Everything that pans on a drone's camera mount hangs from this part, 29 N in all, with its centre of mass on the pan axis. The datum is that axis and the underside of the lower bearing's inner ring.

- Shaft: 12 mm, with a flat 5 mm from its axis that must drive the part at 0.6 N·m. It reaches 16 mm below the ring and ends in an M12 × 1 nut 6 mm high.
- The inner ring is 14.9 mm across. The fixed plate round it reaches 1 mm lower, and its screw heads stand 1.65 mm below that, 41 mm from the axis.
- Boom: two clamps below, at 30 and 56 mm behind the axis. Each has two M3 × 35 screws, 31 mm apart across the boom, that come up through 30 mm of clamp.
- Pilot's camera: two M3 screws 18 mm apart, 23 mm ahead.
- Fifty a year.

Shaft drive, boom and small camera all meet on one level, so a flat plate with a boss does the job. It is milled from 6061: the underside is faced first, then boss, outline and the D-shaped hole are cut in one set-up with that face down. The boss's face is then parallel to the underside, which keeps the boom square to the shaft.

The nut pulls the part up against the bearing's inner ring. A boss 14.5 mm across touches only that ring. At 4 mm high it leaves 3 mm under the fixed plate, so the saddle passes the screw heads with 1.35 mm to spare.

The plate is 5 mm thick. Boss and plate together use 9 of the 10 mm that the nut leaves, and a 35 mm screw through 30 mm of clamp ends flush with the top. The clamp holes are tapped, so no nuts are needed.

The plan is 40 × 93 mm. Between the clamps, where the load bends it with only about 8 MPa, a 20 × 16 mm window saves mass.

The model, in CadQuery:

```python
"""Pan saddle. The origin is on the pan axis in the plate's top face, 4 mm below the inner ring's underside; +y points behind the axis."""

import cadquery as cq

M3_CLEAR = 3.4
CLAMP_PITCH = 31
CLAMP_T = 7
CLAMP_W = CLAMP_PITCH + CLAMP_T
CLAMP_BOLTS = [(0, -CLAMP_PITCH / 2), (0, CLAMP_PITCH / 2)]
SHOULDER_D = 14.5
SHAFT_D = 12
SHAFT_FLAT = 5
SADDLE_T = 5
SADDLE_BOSS = 4
PAN_SADDLE_Y = (-32, 61)
BOOM_CLAMPS = (30, 56)
FPV_Y = -23
FPV_HOLES = (-9, 9)


def shaft_socket():
    """The D-shaped hole by which the gimbal shaft drives a saddle."""
    return (
        cq.Sketch()
        .circle(SHAFT_D / 2 + 0.05)
        .push([(SHAFT_FLAT + 0.03 + 5 / 2, 0)])
        .rect(5, 20, mode="s")
        .reset()
        .vertices(">X")
        .fillet(1.1)
        .reset()
    )


def make_pan_saddle():
    window = (
        cq.Workplane("XY")
        .pushPoints([(0, sum(BOOM_CLAMPS) / 2)])
        .rect(20, 16)
        .extrude(-SADDLE_T)
        .edges("|Z")
        .fillet(4)
    )
    boss = cq.Workplane("XY").circle(SHOULDER_D / 2).extrude(SADDLE_BOSS)
    socket = cq.Workplane("XY").placeSketch(shaft_socket()).extrude(20, both=True)
    return (
        cq.Workplane("XY")
        .pushPoints([(0, sum(PAN_SADDLE_Y) / 2)])
        .rect(CLAMP_W + 2, PAN_SADDLE_Y[1] - PAN_SADDLE_Y[0])
        .extrude(-SADDLE_T)
        .edges("|Z")
        .fillet(5)
        .cut(window)
        .union(boss)
        .cut(socket)
        .pushPoints([(x, y) for _, x in CLAMP_BOLTS for y in BOOM_CLAMPS])
        .hole(3)
        .pushPoints([(x, FPV_Y) for x in FPV_HOLES])
        .hole(M3_CLEAR)
    )


result = make_pan_saddle()
```
